- Purpose: support a small plastic stopcock on a robot's crossbar, and bolt that bar to the bracket below.
- Two are needed a year.
- Datum: the bar's top face, on the post's axis.
- Below: the bar is 1.21 mm thick with a 2.7 mm hole. Under it the bracket has an M2.5 thread 5.8 mm deep.
- Above: the stopcock's port is a 6 mm round tube. Its axis slopes 35° and crosses the post's axis 12.7 mm up. The compass direction is chosen at assembly.
- The port is tied down with 0.7 mm wire.
- Load: a 5 N sideways push at the port when the valve is turned.
- Splashes of saline are possible.

One piece can be both screw and support, so I turn it from 303 bar. It turns easily, but saline that dries on it can pit it, so splashes must be wiped off with a damp cloth.

The M2.5 stud is 6 mm long. After the 1.21 mm bar it leaves 4.8 mm in the bracket, without coming out below. The 4.5 mm body's shoulder clamps the bar.

The top is a full dome of 2.25 mm radius, because a flat or a saddle would fix the port's slope and direction. For the port to lie on it at 35°, the dome's centre must be at 12.7 − (2.25 + 3) / cos 35° = 6.3 mm. The post is therefore 8.5 mm high. A 1.2 mm cross hole through the dome's centre takes the tie wire.

The weakest section is the 1.92 mm relief under the shoulder: 5 × 12.7 / 0.695 = 91 MPa, well below the steel's yield.

CAD program (CadQuery, mm):

```python
"""Short post."""

import cadquery as cq

POST_D = 4.5
POST_THREAD = 6
POST_H = {"left": 12.5, "right": 8.5}


def stud(d, pitch, root, tip):
    """Outline of a male thread from its chamfered tip back to a relief at the shoulder."""
    way, core, relief = (1 if tip > root else -1), round(d / 2 - 0.65 * pitch, 2), 1.3
    return [(0, tip), (core, tip), (d / 2, tip - way * (d / 2 - core)), (d / 2, root + way * relief), (core, root + way * relief), (core, root)]


height = POST_H["right"]

r = POST_D / 2
post = (
    cq.Workplane("XZ")
    .polyline([*stud(2.5, 0.45, 0, -POST_THREAD), (r, 0), (r, height - r), (0, height - r)])
    .close()
    .revolve(360, (0, 0, 0), (0, 1, 0))
)
dome = cq.Workplane("XY", origin=(0, 0, height - r)).sphere(r, angle1=0)
bore = cq.Workplane("XZ", origin=(0, 0, height - r)).circle(1.2 / 2).extrude(POST_D, both=True)

result = post.union(dome).cut(bore)
```
